- Left side wall of the cover round a servo drive. It carries no drive load; owners want to see the mechanism through it.
- Datum: the case's lower front corner, on the outer left face. Sizes in mm.
- Front wall: 3 thick, flush with the front, permanently joined. Its edge ends 1.5 inside the outer left face.
- Back wall: slides on from below, and off again for wiring. Its edge is a lip 1.3 thick, from 73 to 74.3 behind the front, ending 1.7 inside the outer face.
- Flange above: underside at height 144, 76 deep, bonded on.
- Floor: its edge lies 3.2 inside the outer face.
- USB mini-B socket: centre 62 behind the front, 122 up. The plug's grip is 8.5 deep by 10.6 high and must pass.
- Indoors, dry; 100 a year.

The wall only covers, and the drive should stay visible, so I rout it from 3 mm clear polycarbonate sheet; that leaves 0.2 mm to the floor. It is 76 x 144 mm, and its top butts under the flange for bonding.

Both joints are cut 1.5 mm deep from the inner face, so one set-up does them, and half the thickness remains behind them. At the front a rebate 3 mm wide takes the front wall flush and gives the cement two faces. At the back a groove 1.5 mm wide runs the full height. It leaves the 1.3 mm lip 0.1 mm on either side, enough to slide.

The USB window is 11 x 14 mm, which clears the plug's grip by 1.25 mm in depth and 1.7 mm in height on each side. Its corners have 3 mm radii, which a router cutter leaves anyway and which keep cracks from starting.

The model, in build123d:

```python
"""Case left, drawn lying flat: x runs backward from the middle of its depth (the front is at -38), y up from its lower edge, z inward from its outer face."""

from build123d import *

DOWN = (Align.CENTER, Align.CENTER, Align.MAX)
CASE_D = 76
CASE_H = 144
WALL = 3
INSIDE_D = CASE_D - 2 * WALL
LAP = 1.5
CASE_PLAY = 0.2
USB_Z, USB_WINDOW, USB_WINDOW_R = 122, (11, 14), 3  # opening for a mini-B plug's 8.5 x 10.6 grip
MOTOR_Y = -6
SLEEVE_D = 46
TUBE_D = 4.6
COIL_R = (SLEEVE_D + TUBE_D) / 2
FILLER_GAP = 0.4
BRACKET_Y = MOTOR_Y + COIL_R + TUBE_D / 2 + FILLER_GAP
STANDOFF_H = 4
BOARD_Y = BRACKET_Y + STANDOFF_H
USB_WINDOW_Y = BOARD_Y - 2


def side_cuts(way):
    """(middle, width) of the front's rebate and the back's groove; way is 1 on the left wall, -1 on the right."""
    return (-way * (CASE_D - WALL) / 2, WALL), (way * (INSIDE_D - CASE_PLAY + LAP) / 2, LAP)


def side_wall(way):
    with BuildPart() as wall:
        Box(CASE_D, CASE_H, WALL, align=(Align.CENTER, Align.MIN, Align.MIN))
        for x, width in side_cuts(way):
            with Locations((x, CASE_H / 2, WALL)):
                Box(width, CASE_H, LAP, align=DOWN, mode=Mode.SUBTRACT)
    return wall.part


with BuildPart() as wall:
    add(side_wall(1))
    with BuildSketch(), Locations((USB_WINDOW_Y, USB_Z)):
        RectangleRounded(*USB_WINDOW, USB_WINDOW_R)
    extrude(amount=WALL, mode=Mode.SUBTRACT)

result = wall.part
```
